The robot's head turns on a 56 mm neck, 18 mm above its torso: a gap for fingers. Close the torso round the neck's front and fill that gap on both sides.

Origin: neck axis, torso top; y forward. The torso's 3 mm collar has an opening 178 wide at y −23, 160 at 40 and 140 at 53. Its surface is level to x ±62 and y 34, 11 lower at x ±118 or y 47, and 25 lower at y 68. The neck needs a 62 mm hole; a rubber seal presses on its rim. Rear shells start at y −8.6 and seal with foam on a lip 4 mm under the surface. A throat cover stands from y 36 to 66, up to height 16: its foot fills x ±32 at the back and ±36 at the front, its top ±25 and ±19. The head sweeps at height 18 out to radius 64, rises to 26 at radius 72, and stays at 26 or more beyond. Drips fall on it. 40 a year.

The base is a 3 mm deck that continues the collar's surface and fits its opening with 0.3 mm of play. On it stand two hollow shoulders with 2.5 mm walls, starting at x ±41. They rise to 22 mm outside and slope down toward the neck, so the head passes about 2 mm above them at its closest.

Their feet reach past the opening and lie on the collar. That hides the seam from drips along the shoulders and gives a face for bonding. Behind the throat a 1.8 mm wall joins them, 14 mm high, to close the middle.

In front of that wall, shoulders alone leave a pocket on each side of the throat cover, 5 to 9 mm wide at the foot and 15 to 19 at the top. A finger fits into it under the turning head, and 6.5 mm of seam lie bare to drips. So a solid filler on each shoulder's inner face, up to height 14, follows the cover's flank at a distance of 0.6 mm. It covers the seam, and adhesive fills the gap that is left. The head passes 4 mm above it.

The throat cover narrows upward, so it can't come straight down between the fillers. It is bonded in last and slides in from the front, up the slope. Its flanks need a rise of 0.6 mm for each 1 mm, and the surface gives 11 in 13 at the back and 14 in 21, or 0.67, at the front.

At the rear a stepped lip runs 8 mm on under the next shells. The neck seal presses there, so a 6 mm high rib stiffens it from below. Hollow, undercut and needed 40 times a year, the piece is sintered from PA12 and painted.

The model, in CadQuery:

```python
"""Neck guard, in the robot's frame: the neck's axis is at x = 0, y = -358, the torso's top at z = 1688, and forward is -y."""

import math
import cadquery as cq

SHOULDER_Y = -348  # the left arm's first joint
NECK_Y = -358
SKIN_WALL, SEAM = 3, 0.6  # printed covers, and the gap between two of them
BOTH = (-1, 1)


def mirrored(half):
    """A whole outline from its right half."""
    return [*half, *((-p[0], *p[1:]) for p in half[::-1])]


def block(x, y, z):
    """A box between two values on each axis."""
    return cq.Workplane("XY", origin=(x[0], y[0], z[0])).box(x[1] - x[0], y[1] - y[0], z[1] - z[0], centered=False)


def post(d, z0, z1):
    """A cylinder about the neck's axis."""
    return cq.Workplane("XY", origin=(0, NECK_Y, z0)).circle(d / 2).extrude(z1 - z0)


def section(z, x0, x1, y0, y1, back, front, mid):
    """The outline at height z: x0 to x1 wide at depth mid, y0 to y1 deep. back, front: 2 an ellipse, 3 full, 6 nearly square."""
    x, half, edges = (x0 + x1) / 2, (x1 - x0) / 2, []
    for deep, power in ((y1 - mid, back), (y0 - mid, front)):
        turns = [k * math.pi / 200 for k in range(201)]
        fine = [(x + half * math.copysign(abs(math.cos(t)) ** (2 / power), math.cos(t)), mid + deep * (math.sin(t) ** (2 / power) if 0 < k < 200 else 0)) for k, t in enumerate(turns)]
        run = [0]
        for a, b in zip(fine, fine[1:]):
            run.append(run[-1] + math.dist(a, b))
        points = [fine[0]]
        for k in range(1, 12):
            s = run[-1] * k / 12
            i = max(n for n in range(200) if run[n] <= s)
            points.append([a + (b - a) * (s - run[i]) / (run[i + 1] - run[i]) for a, b in zip(fine[i], fine[i + 1])])
        points.append(fine[-1])
        ways = [cq.Vector(0, way * deep, 0).normalized() * (run[-1] / 12) for way in (1, -1)]
        edges.append(cq.Edge.makeSpline([cq.Vector(*p, z) for p in points], tangents=ways, parameters=list(range(13)), scale=False))
    return cq.Wire.assembleEdges(edges)


def even(rows, count):
    """Rows at even steps, on curves that pass through the given ones and never overshoot them."""
    steps = [math.hypot(b[0] - a[0], max(abs(v - u) for u, v in zip(a[1:5], b[1:5]))) for a, b in zip(rows, rows[1:])]
    rates = [[(v - u) / h for u, v in zip(a, b)] for a, b, h in zip(rows, rows[1:], steps)]
    slopes = [rates[0], *([2 * p * q / (p + q) if p * q > 0 else 0 for p, q in zip(a, b)] for a, b in zip(rates, rates[1:])), rates[-1]]
    out = []
    for i in range(count):
        s, k = i * sum(steps) / (count - 1), 0
        while k < len(steps) - 1 and s > steps[k]:
            s, k = s - steps[k], k + 1
        t, h = s / steps[k], steps[k]
        out.append([(1 + 2 * t) * (1 - t) ** 2 * a + t * (1 - t) ** 2 * h * p + t * t * (3 - 2 * t) * b + t * t * (t - 1) * h * q for a, b, p, q in zip(rows[k], rows[k + 1], slopes[k], slopes[k + 1])])
    return out


def faceted(points, wall=0):
    """The flat-faced body that these corners span; with wall, the room inside it."""
    faces = {}
    for a, b, c in [(a, b, c) for i, a in enumerate(points) for j, b in enumerate(points[:i]) for c in points[:j]]:
        u, v = ([q - p for p, q in zip(a, end)] for end in (b, c))
        normal = [u[k - 2] * v[k - 1] - u[k - 1] * v[k - 2] for k in range(3)]
        length = math.hypot(*normal)
        if length > 1:
            heights = [sum(n * (q - p) for n, p, q in zip(normal, a, corner)) / length for corner in points]
            for way in BOTH:
                out = tuple(way * n / length for n in normal)
                key = tuple(round(n, 5) + 0 for n in out)
                if max(way * h for h in heights) < 1e-6 and key not in faces:
                    faces[key] = cq.Plane(tuple(p - n * wall for p, n in zip(a, out)), normal=out)
    solid = cq.Workplane("XY", origin=points[0]).box(400, 400, 400)
    for plane in faces.values():
        solid = solid.cut(cq.Workplane(plane).rect(1000, 1000).extrude(500))
    return solid


def level(z, points):
    return [(x, y, z) for x, y in points]


TORSO_BOTTOM, TORSO_TOP, TORSO_SPLIT = 1304, 1688, -350
TORSO_ROWS = [(TORSO_BOTTOM, 96, -414, -232), (1330, 109, -424, -226), (1378, 138, -446, -218), (1430, 167, -465, -214), (1480, 189, -478, -212), (1530, 196, -483, -212),
              (1575, 197, -481, -212), (1615, 196, -469, -216), (1645, 190, -448, -226), (1663, 165, -426, -240), (1677, 118, -405, -262), (TORSO_TOP, 62, -392, -300)]
TORSO_FULL = (4, 2.9)  # back, front


def torso_rows(wall):
    rows = []
    for k, (z, half, front, back) in enumerate(TORSO_ROWS):
        a, b = TORSO_ROWS[max(k - 1, 0)], TORSO_ROWS[min(k + 1, len(TORSO_ROWS) - 1)]
        lean = [math.hypot(b[0] - a[0], b[i] - a[i]) for i in (1, 2, 3)]
        inward = [wall * (b[0] - a[0]) / s for s in lean]
        rise = wall * (b[1] - a[1]) / lean[0] if k else -wall
        rows.append((z + min(rise, 0), inward[0] - half + max(rise, 0) / 2, half - inward[0] - max(rise, 0) / 2, front + max(inward[1], wall * 0.6), back - max(inward[2], wall * 0.6), *TORSO_FULL, SHOULDER_Y))
    return rows


def torso_skin(wall=0):
    """The torso's outer body, or with wall the room inside it, open below."""
    return cq.Workplane(obj=cq.Solid.makeLoft([section(*row) for row in even(torso_rows(wall), 24)]))


THROAT_CORNERS = [*level(1664, [(36, -66), (40, -36)]), *level(1697, [(20, -56), (26, -36)]), *level(1704, [(19, -56), (25, -36)])]
WEB_TOP = 1632
NECK_HOLE = 62
LAP = 8
LAP_ROOT = 6
LAP_DEEP = (4, 5.8)
GUARD_CORNERS = [(41, -428, 1650), (78, -428, 1650), (89, -404, 1650), (96, TORSO_SPLIT, 1668), (41, TORSO_SPLIT, 1668), (41, -408, 1703), (68, -408, 1709), (78, -396, 1710), (82, TORSO_SPLIT, 1704), (41, TORSO_SPLIT, 1696)]
GUARD_RIB = (60, TORSO_TOP - 11, TORSO_TOP - 5)  # half width, from and to
GUARD_LINE = [(89, -335), (80, -398), (70, -411)]  # the opening in the collar that the neck guard closes; its edge lies under shoulders, fillers and throat


def lap():
    """A lip along the rear seam: it lies under its own shell, and steps down where it lies beyond the seam."""
    across, high = (-100, 100), (WEB_TOP, TORSO_TOP + 1)
    beyond = block(across, (TORSO_SPLIT, TORSO_SPLIT + 2 * LAP), high).cut(torso_skin(LAP_DEEP[0]))
    return (
        block(across, (TORSO_SPLIT - LAP_ROOT, TORSO_SPLIT + LAP), high)
        .intersect(torso_skin(2))
        .cut(torso_skin(LAP_DEEP[1]))
        .cut(beyond)
        .cut(post(NECK_HOLE + 1, 1660, 1720))
    )


def collar_wall():
    """The torso's wall round the neck, with its rear lip."""
    # a rim under the neck seal's track
    rim = post(NECK_HOLE + 20, PAN_OUT_Z + 1, TORSO_TOP - 1).intersect(torso_skin(1.5))
    return (
        torso_skin()
        .cut(torso_skin(SKIN_WALL))
        .union(rim)
        .cut(post(NECK_HOLE, 1660, 1700))
        .intersect(block((-120, 120), (-520, TORSO_SPLIT), (WEB_TOP - 1, TORSO_TOP + 2)))
        .union(lap())
    )


def guard_opening(play):
    points = mirrored([(x - play, y + play) for x, y in GUARD_LINE])
    return cq.Workplane("XY", origin=(0, 0, WEB_TOP)).polyline(points).close().extrude(TORSO_TOP + 1 - WEB_TOP)


def shoulders(wall, drop):
    return faceted([(x, y, z - drop * (z < TORSO_TOP)) for x, y, z in GUARD_CORNERS], wall).mirror("YZ", union=True)


def make_neck_guard():
    """The deck round the neck, with two hollow shoulders that are bonded onto the collar."""
    deck = collar_wall().intersect(guard_opening(0.3))

    # a wall between them, behind the throat
    behind = NECK_Y + THROAT_CORNERS[1][1] + 0.3
    back = block((-42, 42), (behind, behind + 1.8), (PAN_OUT_Z, 1702))

    # a filler from each shoulder to the throat's flank; the throat slides in last, from the front
    throat = faceted([(side * x, NECK_Y + y, z) for x, y, z in THROAT_CORNERS for side in BOTH], -SEAM)
    filler = (
        cq.Workplane("YZ", origin=(-42, 0, 0))
        .polyline([(-423, 1660), (-407.5, 1702), (behind + 0.7, 1701), (behind + 0.7, 1660)])
        .close()
        .extrude(84)
        .cut(throat)
    )
    upper = (
        shoulders(0, 0)
        .union(back)
        .union(filler)
        .cut(torso_skin(2))
        .cut(torso_skin().cut(guard_opening(1)))
    )

    # a rib under each rear lip takes the neck seal's thrust
    rib = block(
        (-GUARD_RIB[0], GUARD_RIB[0]), (TORSO_SPLIT - LAP_ROOT - 2, TORSO_SPLIT + LAP), GUARD_RIB[1:]
    ).cut(post(NECK_HOLE + 2, TORSO_TOP - 20, TORSO_TOP))

    return deck.union(upper).cut(shoulders(2.5, 4)).union(rib)


HEAD_SERVO = (56, 42, 6)  # case across, case long, output long
PAN_OUT_Z = WEB_TOP + HEAD_SERVO[1] + HEAD_SERVO[2]

result = make_neck_guard()
```
